Three of these clip a distribution module onto an EN 60715 rail. Take y from the rail's middle and z = 5.5 as the front face of its flanges. The rail is 35 mm wide and 1 mm thick, and its back lies at z = −2.

Above, the foot slides along the rail's direction into a T-slot: mouth y = ±38 at z = 14.2 to 15.8, inside ±40.5 up to z = 17.8. A 6 mm hole in the slot's ceiling, at y = 0, fixes its place. The ceiling is 1.6 mm of PVC and can give upward until the module's circuit board is slid in above it. Beyond y = ±44.8 the module's underside comes down to z = 12.7.

The installer hooks one side on, pushes the other down by hand, and later frees it with a screwdriver from the negative-y side, with 40 N at most. Pulling wires off can lift the module with 73 N at either flange. A push of 60 N comes from above, up to 45 mm from the middle.

There is room for 15 mm along the rail and for y = ±60. The cabinet is dry, 0 to 50 °C. Yearly need: 15,000.

One side can be rigid and the other must spring, and at 15,000 a year both belong in one moulding. PA6 V0 is tough enough to flex. The foot is 10 mm wide, with 0.5° draft from its middle plane.

The recess is 35.3 mm wide. The fixed hook reaches 1.6 mm under one flange, in a slot of 1.1 mm. The nose on the other side hangs in a frame on two legs 1 mm thick, which sway when the rail drives its ramp aside or a screwdriver pulls the lip. The inner leg slopes outward as it goes down, so a lift on the module draws the nose inward. A wedge at the nose's root meets the rail's edge before the frame is at rest and takes up the play. Its 45° face outweighs the leg's pull: a lift first drives the nose out by another 0.4 mm, until the flange lies on the nose's flat, which is only 0.5 mm deep.

There the 73 N act 1.6 mm beside the middle of the inner leg. Its section of 1 × 10 mm has a modulus of 1.67 mm³, so it bends with 73 × 1.6 / 1.67 = 70 MPa, where moist PA6 yields at about 45 MPa. The leg shortens this lever as it gives, but by then it has yielded and the shallow flat tilts: as drawn, the nose misses the 73 N.

The foot must become 14 mm wide and the inner leg 1.5 mm thick, with the added 0.5 mm on the side away from the rail. The lever is then 1.85 mm and the modulus 14 × 1.5² / 6 = 5.25 mm³, so the leg bends with 73 × 1.85 / 5.25 = 26 MPa. It also sways 1.4 × 1.5³ = 4.7 times as stiffly, which brings the release force nearer to its limit of 40 N.

Tongues 80.4 mm across fill the T-slot, and a coned pip snaps into the hole. Pockets core the thick seat. Release force, lasting set of the legs and the nose's hold at 73 N are to be tested on the foot with these changes.

The model, in build123d:

```python
"""Rail foot. The nose hangs in a frame on two thin legs, which sway toward negative y for the rail or a screwdriver in the lip.
The wedge at its root meets the rail's edge 0.4 before the frame is at rest, and presses the rail onto seat and hook."""

from build123d import *

DRAFT = 0.5
PLAY = 0.3
CUT = Mode.SUBTRACT
TRACK_Y, TRACK_DEEP, TRACK_LOW, TRACK_TOP = 38, 2.5, 15.8, 17.8  # T-slot for the feet
FOOT_W = 10
PIP_HOLE, PIP_H = 6, 1  # the pip sits in the hole in the slot's ceiling
RAIL_Z, RAIL_Y, RAIL_SLOT, HOOK_REACH = 5.5, 35.3 / 2, 1.1, 1.6
NOSE_SLOT, NOSE_WEDGE = 1.4, 1.1
FRAME_LOW, FRAME_TOP, FRAME_T, HOOK_BACK, BEAM_LOW = 1.5, 12.4, 1, 22, 14


def symmetric(half):
    """A closed outline from its right half."""
    return half + [(-u, *rest) for u, *rest in reversed(half) if u]


def outline(corners, plane=Plane.XY):
    """A face from its corners (u, v) or (u, v, radius)."""
    with BuildSketch(plane) as sketch:
        with BuildLine():
            Polyline([corner[:2] for corner in corners], close=True)
        make_face()
        for u, v, *radius in corners:
            if any(radius):
                fillet(sketch.vertices().sort_by_distance((u, v, 0))[0], radius[0])
    return sketch.sketch


def drafted(section, *depths, mode=Mode.ADD, angle=DRAFT):
    """Extrudes a section by each depth, narrowing by the draft angle."""
    solids = []
    for face in section.faces():
        for depth in depths:
            way = face.normal_at() * depth
            prism = Solid.extrude(face, way)
            solids.append(prism.draft(prism.faces().filter_by(Plane(face), reverse=True), Plane(face.center(), z_dir=way), angle))
    add(solids, mode=mode)


neck, slot, catch, pip = TRACK_Y - PLAY, RAIL_Z - RAIL_SLOT, RAIL_Z - NOSE_SLOT, (PIP_HOLE - PLAY) / 2
head = symmetric([(-neck, TRACK_LOW + PLAY), (-neck - TRACK_DEEP, TRACK_LOW + PLAY), (-neck - TRACK_DEEP, TRACK_TOP)])
hook, leg, strap = RAIL_Y - HOOK_REACH, -RAIL_Y - FRAME_T, FRAME_LOW + FRAME_T
with BuildPart() as foot:
    with BuildSketch(Plane.YZ) as side:
        add(outline([
            (-neck, FRAME_TOP), *head, (neck, BEAM_LOW),  # tongues in the track
            (HOOK_BACK, BEAM_LOW, 1), (HOOK_BACK, 0, 1.2), (hook, 0, 0.5), (hook, slot), (RAIL_Y, slot), (RAIL_Y, RAIL_Z),  # fixed hook
            (-16.4, RAIL_Z), (-16.4, RAIL_Z + 0.6), (-11.5, 8.6), (-13.2, 11.6), (-11.9, BEAM_LOW, 0.3), (-13.6, BEAM_LOW, 1),  # seat
            (-RAIL_Y, 7, 2), (-RAIL_Y, catch + NOSE_WEDGE), (NOSE_WEDGE - RAIL_Y, catch),  # wedge
            (-hook, catch), (-hook, catch - 0.4), (-RAIL_Y - 0.2, FRAME_LOW, 1),  # nose and its ramp
            (-54, FRAME_LOW, 0.8), (-54.8, 6, 0.3), (-53.6, 6, 0.3), (-53, strap + 0.2, 0.3), (-51.6, strap + 0.2, 0.3),  # release lip
            (-53, FRAME_TOP - FRAME_T), (-54, FRAME_TOP - FRAME_T), (-54, FRAME_TOP, 0.4)]))
        add(outline([(-50.6, strap, 0.5), (leg, strap, 0.5), (leg, 7.3, 3), (-14.8, BEAM_LOW, 0.4), (-35.8, BEAM_LOW),
                     (-35.8, FRAME_TOP - 1.5), (-52, FRAME_TOP - 1.2, 0.5)]), mode=CUT)  # the spring frame's window
    drafted(side.sketch, -FOOT_W / 2, FOOT_W / 2)
    with Locations((0, 0, TRACK_TOP)):  # the pip's cone lifts the slot's ceiling on the way in; its heel catches in the hole
        Cone(pip + PIP_H, pip - PIP_H, 2 * PIP_H)
        with Locations((0.1 - PIP_H, 0)):
            Cylinder(pip - PIP_H, 2 * PIP_H)
    extrude(outline([(HOOK_BACK - 1, 1), (28, 7.5), (neck - 0.5, 11), (neck - 0.5, BEAM_LOW + 1), (HOOK_BACK - 1, BEAM_LOW + 1)], Plane.YZ), 1, both=True)  # gusset
    with BuildSketch(Plane.YZ.offset(-FOOT_W / 2)) as cores:  # cored from negative x
        with Locations((5.2, 11.6)):
            with GridLocations(10.4, 0, 3, 1):
                RectangleRounded(8.8, 8, 1)
        with Locations((19.8, 4)):
            Rectangle(1.4, 5)
    drafted(cores.sketch, FOOT_W - 2, mode=CUT)

result = foot.part
```
